The lens of a drone's survey camera needs a glass window before it, held by a ring that takes the knocks. The ring mounts in a 16.2 mm hole in the camera case's 1 mm thick front wall; from that wall's outer face, the lens barrel, 12.6 mm across, stands 3.1 mm forward, and other camera parts begin 2.5 mm behind. The glass is 16 mm in diameter and 1 mm thick and must not touch the lens or be the foremost surface. Stray reflections would spoil the film. Yearly need: 200.

Everything here is round about one axis, so the ring is turned from 6061-T6 bar. Black anodising keeps reflections down.

A 16 mm spigot, 1.5 mm long, centres it in the case wall and gives the glue a second surface besides the shoulder. It ends 1 mm short of the parts behind. The shoulder is 19 mm across and covers the edge of the hole.

The 14 mm bore clears the lens barrel by 0.7 mm all round and leaves a 1 mm ledge for the glass. That ledge lies 3.5 mm ahead of the case, so 0.4 mm remains between lens and glass.

The ring is 5 mm high, which sinks the glass 0.5 mm below the rim: a flat wall meets aluminium first. The rim is 1.4 mm thick round the 16.2 mm seat. Its 0.4 mm chamfers guide the glass in and take off the sharp edges.

CAD program (build123d, mm):

```python
"""Lens ring. z = 0 bears on the case's front."""

from build123d import *

LENS_RING_D = 19
LENS_RING_H = 5
LENS_SPIGOT_D, LENS_SPIGOT_L, LENS_BORE, GLASS_D, GLASS_T, LENS_CHAMFER = 16, 1.5, 14, 16, 1, 0.4
GLASS_SEAT_D, GLASS_Z = GLASS_D + 0.2, LENS_RING_H - GLASS_T - 0.5


def turned(profile):
    """A solid of revolution about z from (radius, z) points."""
    with BuildPart(mode=Mode.PRIVATE) as solid:
        with BuildSketch(Plane.XZ):
            Polygon(*profile, align=None)
        revolve(axis=Axis.Z)
    return solid.part


bore, seat, c = LENS_BORE / 2, GLASS_SEAT_D / 2, LENS_CHAMFER
with BuildPart() as ring:
    add(turned([(bore, -LENS_SPIGOT_L), (LENS_SPIGOT_D / 2 - c, -LENS_SPIGOT_L), (LENS_SPIGOT_D / 2, c - LENS_SPIGOT_L), (LENS_SPIGOT_D / 2, 0), (LENS_RING_D / 2, 0), (LENS_RING_D / 2, LENS_RING_H - c),
                (LENS_RING_D / 2 - c, LENS_RING_H), (seat + c, LENS_RING_H), (seat, LENS_RING_H - c), (seat, GLASS_Z), (bore, GLASS_Z)]))

result = ring.part
```
